A dispensing machine's bridge stands on two short columns, 240 a year in all. Each stands between a steel foot plate and a steel cap plate that lie 163 mm apart. From the column's middle, four M10 bolts pass right through at 20 mm sideways and 55 mm front and back, and clamp it with about 100 kN. Motor cables rise inside: through a 20 x 70 mm slot in the foot, centred 21.5 mm toward the machine's middle, and out by a 40 mm hole in the cap, centred 12 mm the same way. The carriage drive pushes sideways with 525 N per column, 267 mm above the column's lower end, and the overhung carriage tips it forward with up to about 70 N m at the end of its travel. A moving table passes 69.5 mm from the column's middle on the inner side; the cabinet ends 40.5 mm away on the outer side.

Bolts and cables both have to run inside, so the column is a hollow section: S235, 75 x 250 mm with a 4 mm wall, sawn to 163 mm and welded to its plates. Their outer faces are milled after welding, so the saw cut need not be exact. 75 x 250 mm is not a standard size, so the section is first welded from two channels folded from 4 mm sheet. Their bends may be rounder than drawn, as nothing fits against the corners.

The cable openings set the width. The hole in the cap reaches 32 mm from the middle, the slot in the foot 31.5, and the inside wall is at 33.5, so a section 70 mm wide with the same wall would cover part of both. The table still clears the column by 32 mm.

The largest stress comes from the bolts: 100 kN on 2500 mm² is 40 MPa. The sideways push adds 525 N x 267 mm / 72 600 mm³ = 1.9 MPa and moves the top by about 0.003 mm. The 250 mm depth faces the forward tipping load.

CAD program (build123d, mm):

```python
"""Column."""

from build123d import *

SHEET = 2
SUB = Mode.SUBTRACT
MIDDLE = [(0, 0)]
TUBE = 50
TUBE_WALL = 3
TUBE_R = 4
DECK_Z = 770
PAD_T = 12
FRAME_TOP = DECK_Z - SHEET
COLUMN_W = 75
COLUMN_D = 250
COLUMN_WALL = 4
COLUMN_R = 6
COLUMN_PAD_T = 13
COLUMN_Z = FRAME_TOP - PAD_T + COLUMN_PAD_T
BEAM_Z = 1048
BEAM = 160
BEAM_BOTTOM = BEAM_Z - BEAM / 2
COLUMN_TOP = BEAM_BOTTOM - PAD_T
COLUMN_H = COLUMN_TOP - COLUMN_Z - 2 * PAD_T


def span(size):
    """A size about the middle, or a pair from - to."""
    return sorted(size) if isinstance(size, tuple) else (-size / 2, size / 2)


def raise_sketch(sketch, plane, z, mode):
    low, high = span(z)
    extrude(plane.offset(low) * sketch, amount=high - low, dir=plane.z_dir, mode=mode)


def pad(width, height, z, r=0, at=MIDDLE, plane=Plane.XY, mode=Mode.ADD):
    with BuildSketch() as outline:
        with Locations(*at):
            if r:
                RectangleRounded(width, height, r)
            else:
                Rectangle(width, height)
    raise_sketch(outline.sketch, plane, z, mode)


def box_tube(length, plane, width=TUBE, height=TUBE, wall=TUBE_WALL, r=TUBE_R):
    pad(width, height, length, r, plane=plane)
    pad(width - 2 * wall, height - 2 * wall, length, r - wall, plane=plane, mode=SUB)


with BuildPart() as column:
    box_tube((0, COLUMN_H), Plane.XY, COLUMN_W, COLUMN_D, COLUMN_WALL, COLUMN_R)

result = column.part
```
